- Leads still-air pressure from a small hole in a drone's side to a hose inside. Two a craft, six a year.
- Datum: the outer skin at the port, depth counted inward.
- Skin: body radius 42. The wall with its boss is 4 thick there, with a hole 2.4 across. Nothing may stand proud of the skin.
- Hose: silicone, bore 1.5, outside 3.5. It arrives from the front, parallel to the body's axis, is pushed on 5 mm, and bends no tighter than a radius of 10.
- Room: 22 deep from the skin, because a battery lies further in; 25 toward the front.
- The piece is put in from inside the body.
- Load: only the pull of a hand on the hose. Pressure under 10 kPa.

To turn square by itself, the hose would need 4 + 5 + 10 + 1.75 = 21 mm, nearly all of the room, so the tube makes the turn. Thin brass tube, 2.0 outside with a 0.3 wall, bends cold and bonds well. Its 1.4 mm bore is ample for pressure that hardly flows.

The first leg has 5 straight. The boss takes 4 of it, so the bend starts just clear of the hole and the tube can sit flush with the skin. The bend has a centre-line radius of 4, twice the tube's diameter. The far side of the tube then lies 10 deep, well inside the 22 allowed.

The second leg runs 9 straight toward the front. The hose covers 5 of that and stays off the bend. At 2.0 the tube stretches the 1.5 mm hose, which holds it without a clip.

One bend in one plane means that the same piece serves both sides of the body.

The part in FreeCAD (millimetres):

```python
"""Static tube."""

import FreeCAD as App
import Part
from FreeCAD import Vector

TUBE_OD = 2
TUBE_WALL = 0.3
STATIC_STRAIGHT, STATIC_BEND, STATIC_TAIL = 5, 4, 9
STATIC_END = (STATIC_STRAIGHT + STATIC_BEND, 0, STATIC_BEND + STATIC_TAIL)


def bent_rod(radius):
    straight = Part.makeCylinder(radius, STATIC_STRAIGHT, Vector(0, 0, 0), Vector(1, 0, 0))
    circle = Part.makeCircle(radius, Vector(STATIC_STRAIGHT, 0, 0), Vector(1, 0, 0))
    bend = Part.Face(Part.Wire(circle)).revolve(
        Vector(STATIC_STRAIGHT, 0, STATIC_BEND), Vector(0, -1, 0), 90
    )
    tail = Part.makeCylinder(radius, STATIC_TAIL, Vector(*STATIC_END), Vector(0, 0, -1))
    return straight.multiFuse([bend, tail]).removeSplitter()


tube = bent_rod(TUBE_OD / 2).cut(bent_rod(TUBE_OD / 2 - TUBE_WALL))

result = tube
Part.show(result)
```
